Two servo motors stand in an open box on a paint robot's turret. This part closes the box and keeps purge air in.

Datum: the turret's turning axis at floor level; x forward, y left, z up.

- The box has a flat rim leaning 33° from upright, facing right and up. The cover's lower edge on it lies at y -290, z 349. Corners of the cover's edge (x, z): (-252, 406), (-190, 349), (210, 349), (287, 463), (280, 683), (11, 683), (-252, 612). Seen along y, the rim is 22 mm wide. It carries a gasket squeezed to 1.2 mm. Along the cover's lower edge the rim measures 26 mm up the slope, but only the upper 13 mm lies under the cover, as the box runs on down to z 338 there.
- Motor 1 is upright and 174 mm square, with its axis at x -84, y -130 and its top at z 582.
- Motor 2 lies along y and is 174 mm square, with its axis at x 150, z 565 and its tail at y -292.
- Inside pressure is 10 mbar; outside are solvent and overspray.
- 100 a year, removable for service.

The rim is an irregular seven-sided frame, and the motors behind it stand at right angles to each other. A box welded from sheet would need many airtight seams. At 100 a year one foundry pattern is cheaper, so the cover is sand cast in A356, faced on its flange, drilled and painted.

Flat facets follow the two motors. About 9 mm stays free above the lying motor and over 35 mm behind its tail. Flat faces also wipe clean. Outer edges are rounded to 6 mm and inner ones to 3 mm. The outside corner where the walls meet the flange has a 3 mm fillet all round. At a sharp corner sand would crumble and the metal could tear as it shrinks. The nearest screw head stands 7 mm from the wall, so over 4 mm stays free between it and the fillet.

Walls and flange are both 5 mm, so the metal freezes evenly. The load is small: 1,000 Pa on 0.195 m² is 195 N. The gasket sets the number of screws instead. Seventeen holes for M5 run 8 mm inside the flange's edge, over the rim.

The part in CadQuery (millimetres):

```python
"""Shoulder cover, lying on its flange: x forward, y up the slope from the cover's lower edge, z outward from the flange's gasket face."""

import math
import cadquery as cq

SEAM_LOW = (-290, 349)
SEAM_LEAN = 33
SEAM = [(-252, 406), (-190, 349), (210, 349), (287, 463), (280, 683), (11, 683), (-252, 612)]  # x, z
COVER_WALL = 5
COVER_FILLET = 3  # outside, where the walls meet the flange
SHOULDER_FACETS = [  # three corners of each
    ((28, -333, 668), (214, -333, 668), (180, -333, 397)),
    ((28, -333, 668), (28, -333, 397), (-230, -234, 598)),
    ((28, -333, 664), (214, -333, 664), (214, -80, 669)),
    ((28, -333, 664), (-230, -234, 596), (14, -80, 669)),
    ((-230, -234, 596), (-230, -234, 420), (-232, -130, 596)),
    ((28, -333, 397), (180, -333, 397), (180, -277, 369)),
    ((180, -333, 397), (232, -333, 520), (196, -266, 385)),
    ((214, -333, 664), (214, -333, 500), (250, -295, 664)),
    ((250, -295, 664), (250, -295, 500), (254, -90, 664)),
    ((-230, -245, 424), (-150, -266, 385), (-228, -300, 432))]
CLEARANCE = {5: 5.5}


def inset(corners, by):
    """The corners of a counterclockwise outline whose sides have moved inward."""
    up = cq.Vector(0, 0, 1)
    moved = []
    for before, corner, after in zip(corners[-1:] + corners, corners, corners[1:] + corners[:1]):
        p = cq.Vector(*corner)
        a, b = (up.cross(side).normalized() for side in (p - cq.Vector(*before), cq.Vector(*after) - p))
        p += (a + b) * (by / (1 + a.dot(b)))
        moved.append((p.x, p.y))
    return moved


def along_edges(corners, counts):
    """Evenly spaced spots on each side of an outline."""
    sides = zip(corners, corners[1:] + corners[:1], counts)
    return [tuple(a[i] + (b[i] - a[i]) * (k + 0.5) / count for i in (0, 1)) for a, b, count in sides for k in range(count)]


def plane_through(corners, inner):
    """The plane through three corners that looks away from the point inner."""
    a, b, c = (cq.Vector(*corner) for corner in corners)
    normal = (b - a).cross(c - a).normalized()
    return cq.Plane(a, (b - a).normalized(), normal if normal.dot(a - cq.Vector(*inner)) > 0 else normal * -1)


def faceted(planes, wall, edge):
    """The body that lies wall behind all planes, with its edges rounded."""
    body = cq.Workplane("XY").box(1600, 1600, 1600).translate((0, 0, 200))
    for plane in planes:
        body = body.cut(cq.Workplane(plane).workplane(offset=-wall).rect(6000, 6000).extrude(3000))
    return body.edges().fillet(edge)


lean = math.radians(SEAM_LEAN)
SEAM_PLANE = cq.Plane((0, *SEAM_LOW), (1, 0, 0), (0, -math.cos(lean), math.sin(lean)))
SEAM_OUTLINE = [(x, (z - SEAM_LOW[1]) / math.cos(lean)) for x, z in SEAM]
SHOULDER_PLANES = [plane_through(corners, (50, -250, 550)) for corners in SHOULDER_FACETS] + [cq.Plane.named("ZX")]


def cover_casting(planes, seam, flange):
    """A faceted cover on its flange, with the seam on z = 0."""
    to_seam = cq.Location(seam).inverse
    outside = cq.Workplane(obj=faceted(planes, 0, 6).val().moved(to_seam))
    inside = cq.Workplane(obj=faceted(planes, COVER_WALL, 3).val().moved(to_seam))

    cover = outside.intersect(cq.Workplane("XY").box(2000, 2000, 900, centered=(True, True, False)))
    cover = cover.union(cq.Workplane("XY").polyline(flange).close().extrude(COVER_WALL).edges("|Z").fillet(8))
    foot = cover.faces("|Z").faces(">Z").val().innerWires()[0]
    cover = cover.newObject(foot.Edges()).fillet(COVER_FILLET)  # the walls' foot on the flange
    return cover.cut(inside)


body = cover_casting(SHOULDER_PLANES, SEAM_PLANE, SEAM_OUTLINE)
screws = along_edges(inset(SEAM_OUTLINE, 8), (1, 4, 2, 3, 3, 2, 2))

result = body.cut(cq.Workplane("XY").pushPoints(screws).circle(CLEARANCE[5] / 2).extrude(COVER_WALL))
```
